A motorised wrist turns a plate frame upside down. This piece joins the wrist's shaft to the exchangeable frame. Datum: middle of the frame's nest, on its top face; y back, z up, in mm.

- Frame: rear face at y 64; it slides on and off two 5 mm dowels at x ±75, z -5, which stand out 16. Frame and plate weigh 0.3 kg (estimate).
- Catch: a bar 116 long, 8 mm square over its middle 62, on 3 mm pins at y 71, z 4.3. It swings from shut to past upright. At each end a leaf spring, with M3 screws at x ±64 and ±74, y 78, lies at z 8 and presses on it.
- Shaft: 9.98 in diameter, axis at x 0, z -2, from y 82 backward, with a flat on top from y 82 to 95.
- Wrist block: front face at y 104. Its two 3 mm stop pins stand out 5 mm at x ±17, 3 below the axis, and must end a turn of 180° against 1.3 N m.
- Ethanol wipes, damp air.
- Yearly need: 40.

Dowels, hinge and shaft bore fix how the frame sits, so they belong in one block. It is milled from 6061-T6 and anodised.

The bar is 162 mm wide and 18 mm deep. Between its ends the floor drops to z -2, because the catch's corners sweep 5.7 mm about the hinge and come down to z -1.4. The hub's front stands 6 mm from the hinge for the same reason. The end blocks rise to z 8, which gives the dowels and hinge pins metal all round and puts the leaf springs at their height.

Dowel holes are 4.98 mm and pin holes 2.98 mm, for press fits.

The hub is 20 mm high and centred on the turning axis, so 5 mm of metal lies above and below the 10 mm bore. An M4 set screw has its thread in the upper 5 mm and bears on the shaft's flat.

A pressed pin, 17 mm from the axis, meets the wrist's stops. The motor's 1.3 N m becomes 1.3 / 0.017 = 76 N there.

The part in CadQuery (millimetres):

```python
"""Wrist bar."""

import cadquery as cq

METRIC = {2: (0.4, 2.4, 4.5), 2.5: (0.45, 2.9, 5), 3: (0.5, 3.4, 6), 4: (0.7, 4.5, 8), 5: (0.8, 5.5, 10), 6: (1, 6.6, 11)}  # pitch, clearance, counterbore


def grid(xs, ys):
    return [(x, y) for x in xs for y in ys]


FRAME_HALF = 81
FRAME_BACK = 64
FRAME_T = 10
DOWELS = grid((-75, 75), (-FRAME_T / 2,))
DOWEL_SEAT = 4.98
CROSS_BAR, RECEIVER_FLOOR, RECEIVER_TOP, RECEIVER_GAP, HUB_HALF, HUB_L = 18, -2, 8, 58, 21, 16
CATCH_Y = 71
CATCH_BAR = 8
CATCH_ROOM = 6
LEAF_PRELOAD = 0.3
LEAF_SCREWS = grid((-74, -64, 64, 74), (78,))
CATCH_Z = RECEIVER_TOP + LEAF_PRELOAD - CATCH_BAR / 2
TARGET = (-111, -31, 251)
FLIP_Z = 249
WRIST_PIN = 17
PIN_HOLE = 2.98
HUB_END = FRAME_BACK + CROSS_BAR + HUB_L


def block(x0, x1, y0, y1, z0, z1):
    return cq.Workplane("XY", origin=(min(x0, x1), y0, z0)).box(abs(x1 - x0), y1 - y0, z1 - z0, centered=False)


def tapped(body, size, top, points, depth):
    """A blind thread, drilled three pitches deeper."""
    pitch = METRIC[size][0]
    face = cq.Workplane("XY", origin=(0, 0, top))
    body = body.copyWorkplane(face).pushPoints(points).circle(size / 2).cutBlind(-depth)
    return body.copyWorkplane(face).pushPoints(points).circle((size - pitch) / 2).cutBlind(-(depth + 3 * pitch))


def receiver(bottom, tail_half, tail_end):
    """Takes a frame on two dowels in its front face, and the catch between its end blocks."""
    back = FRAME_BACK + CROSS_BAR
    radius = 8.5
    body = (
        cq.Workplane("XY", origin=(0, 0, bottom))
        .moveTo(0, FRAME_BACK)
        .lineTo(FRAME_HALF, FRAME_BACK)
        .lineTo(FRAME_HALF, back)
        .lineTo(tail_half + radius, back)
        .tangentArcPoint((tail_half, back + radius), relative=False)
        .lineTo(tail_half, tail_end)
        .lineTo(0, tail_end)
        .mirrorY()
        .extrude(RECEIVER_FLOOR - bottom)
    )
    body = body.union(block(-HUB_HALF, HUB_HALF, CATCH_Y + CATCH_ROOM, HUB_END, bottom, RECEIVER_TOP))
    for side in (-1, 1):
        body = body.union(block(side * RECEIVER_GAP, side * FRAME_HALF, FRAME_BACK, back, bottom, RECEIVER_TOP))
    body = tapped(body, 3, RECEIVER_TOP, LEAF_SCREWS, 6)
    body = body.cut(
        cq.Workplane("YZ").center(CATCH_Y, CATCH_Z).circle(PIN_HOLE / 2).extrude(FRAME_HALF, both=True)
    )
    return (
        body.copyWorkplane(cq.Workplane("XZ", origin=(0, FRAME_BACK, 0)))
        .pushPoints(DOWELS)
        .circle(DOWEL_SEAT / 2)
        .cutBlind(-CROSS_BAR)
    )


FLIP = FLIP_Z - TARGET[2]
hub_face = cq.Workplane("XZ", origin=(0, HUB_END, FLIP))

result = (
    receiver(FLIP - 10, HUB_HALF, HUB_END)
    .copyWorkplane(hub_face)
    .circle(10 / 2)
    .cutBlind(HUB_L + 0.5)
    .copyWorkplane(cq.Workplane("XY", origin=(0, HUB_END - HUB_L / 2, RECEIVER_TOP)))
    .circle(4 / 2)
    .cutBlind(-10)
    .copyWorkplane(hub_face)
    .moveTo(WRIST_PIN, 0)
    .circle(PIN_HOLE / 2)
    .cutBlind(6)
)
```
